Two lead-acid blocks slide in and out of a robot as one pack on a flat tray. We need the piece that holds them down and carries the pack's plug and handle.
- Datum: tray top, at the middle of the pack; y runs rearward.
- Blocks: each 181 long in y, 77 wide and 167 high, side by side, 12.2 kg together. Foam pads 6 thick, to be squeezed by 2, go between them and this part.
- Live posts stand 64.5 either side of the middle, in boots of 18 diameter.
- The live lead that joins the blocks crosses from one rear post to the other, its underside 176 up.
- The tray offers M5 studs at y ±111.5.
- Front: a plug on two M5 studs, one above the other, 38 apart, centred 132 up.
- Rear: a handle on two M5 studs, one above the other, 110 apart, centred 87 up.
- The pack may hang from its handle.
- It leaves through a doorway 185 high.
- Yearly need: 150.

One strip can do all three jobs if it runs over the joint between the blocks, down both ends and out into two feet. At 50 wide it covers 25 mm of each block and stays 30 clear of the boots.

I bend it from 3 mm aluminium 5052 strip and drill it in a jig. That needs no press tool, and the alloy bends well at an inside radius of 7.5. The legs stand 189 apart inside and the top is 171 up, which leaves 4 mm for each 6 mm pad. The strip's top at 174 passes the doorway. It also passes only 2 under the live lead between the blocks, where a sharp edge could wear through the insulation. I therefore round the long edges of the strip's outer face by 0.5, from foot to foot.

The feet have 6.6 holes over the tray's M5 studs, so the bends may scatter a little. An M5 nut, 8 across flats, covers the rim of such a hole by only 0.7, and by nothing on one side when the foot sits 0.8 off. I therefore put a plain M5 washer, 10 across, under each foot nut; even then it covers the rim by at least 0.7 all round. The legs have 5 mm holes for pressed-in studs, which can't turn when the nuts are tightened from outside.

When the pack hangs from its handle, 120 N bends the rear leg. Taken as a beam between its ends, it sees 120 x 171 / 4 / 67 = 77 MPa, which the alloy bears easily.

The model, in CadQuery:

```python
"""Battery strap. It lies over the joint between the blocks, and carries the plug in front and the handle behind.

The part's z starts at the tray's top, but its y starts 147 ahead of the pack's middle.
SOCKET_Z and HANDLE_Z count from the ground, 33 below the tray's top.
"""

import cadquery as cq

CLEAR = {3: 3.4, 4: 4.5, 5: 5.5, 6: 6.6, 8: 9}  # clearance holes
SIDES = (1, -1)  # upper, lower stud
FLOOR_Z = 30  # the tray's underside, above the ground
BATTERY_L = 181
BATTERY_H = 167
BATTERY_Y = 147
BATTERY_SHEET = 3
STRAP_W, STRAP_BEND, STRAP_FOOT, STRAP_STUD_OUT = 50, 9, 21, 14
STRAP_PAD_T = 6
STRAP_SQUEEZE = 2
STRAP_EDGE = 0.5  # rounding of the outer face's long edges, as a live lead crosses 2 above them
HANDLE_Z = 120
HANDLE_PITCH = 110
SOCKET_Z = 165
PLUG_LUG_X = 19

BATTERY_Z, STRAP_H = FLOOR_Z + BATTERY_SHEET, BATTERY_H + STRAP_PAD_T - STRAP_SQUEEZE
STRAP_FRONT, STRAP_REAR = (BATTERY_Y + way * (BATTERY_L / 2 + STRAP_PAD_T - STRAP_SQUEEZE + BATTERY_SHEET) for way in (-1, 1))  # outside its legs
STRAP_STUDS = [(0, STRAP_FRONT - STRAP_STUD_OUT), (0, STRAP_REAR + STRAP_STUD_OUT)]
PLUG_STUDS, HANDLE_STUDS = ([(0, z - BATTERY_Z + side * x) for side in SIDES] for z, x in ((SOCKET_Z, PLUG_LUG_X), (HANDLE_Z, HANDLE_PITCH / 2)))


def bores(plane, origin, points, diameter, depth=16):
    """Cutters for holes, each half its depth either side of its place."""
    return cq.Workplane(plane, origin=origin).pushPoints(points).circle(diameter / 2).extrude(depth / 2, both=True)


def strap_outline():
    t = BATTERY_SHEET
    return [
        (STRAP_FRONT - STRAP_FOOT, 0),
        (STRAP_FRONT + t, 0),
        (STRAP_FRONT + t, STRAP_H),
        (STRAP_REAR - t, STRAP_H),
        (STRAP_REAR - t, 0),
        (STRAP_REAR + STRAP_FOOT, 0),
        (STRAP_REAR + STRAP_FOOT, t),
        (STRAP_REAR, t),
        (STRAP_REAR, STRAP_H + t),
        (STRAP_FRONT, STRAP_H + t),
        (STRAP_FRONT, t),
        (STRAP_FRONT - STRAP_FOOT, t),
    ]


# the corners of the bends, without the ends of the feet
inside_bends = cq.selectors.BoxSelector(
    (-STRAP_W, STRAP_FRONT - 1, BATTERY_SHEET / 2), (STRAP_W, STRAP_REAR + 1, STRAP_H + BATTERY_SHEET / 2)
)
all_bends = cq.selectors.BoxSelector(
    (-STRAP_W, STRAP_FRONT - 1, -1), (STRAP_W, STRAP_REAR + 1, STRAP_H + BATTERY_SHEET + 1)
)

part = cq.Workplane("YZ").polyline(strap_outline()).close().extrude(STRAP_W / 2, both=True)
part = part.edges("|X").edges(inside_bends).fillet(STRAP_BEND - BATTERY_SHEET / 2)
part = part.edges("|X").edges(all_bends).edges("<Z or >Z").fillet(STRAP_BEND + BATTERY_SHEET / 2)
part = part.edges("|Y and >Z").fillet(STRAP_EDGE)  # it runs on round the bends to the feet

result = (
    part
    .cut(bores("XY", (0, 0, 0), STRAP_STUDS, CLEAR[6]))  # wide for M5, so a washer goes under each nut
    .cut(bores("XZ", (0, STRAP_FRONT, 0), PLUG_STUDS, 5))
    .cut(bores("XZ", (0, STRAP_REAR, 0), HANDLE_STUDS, 5))
)
```
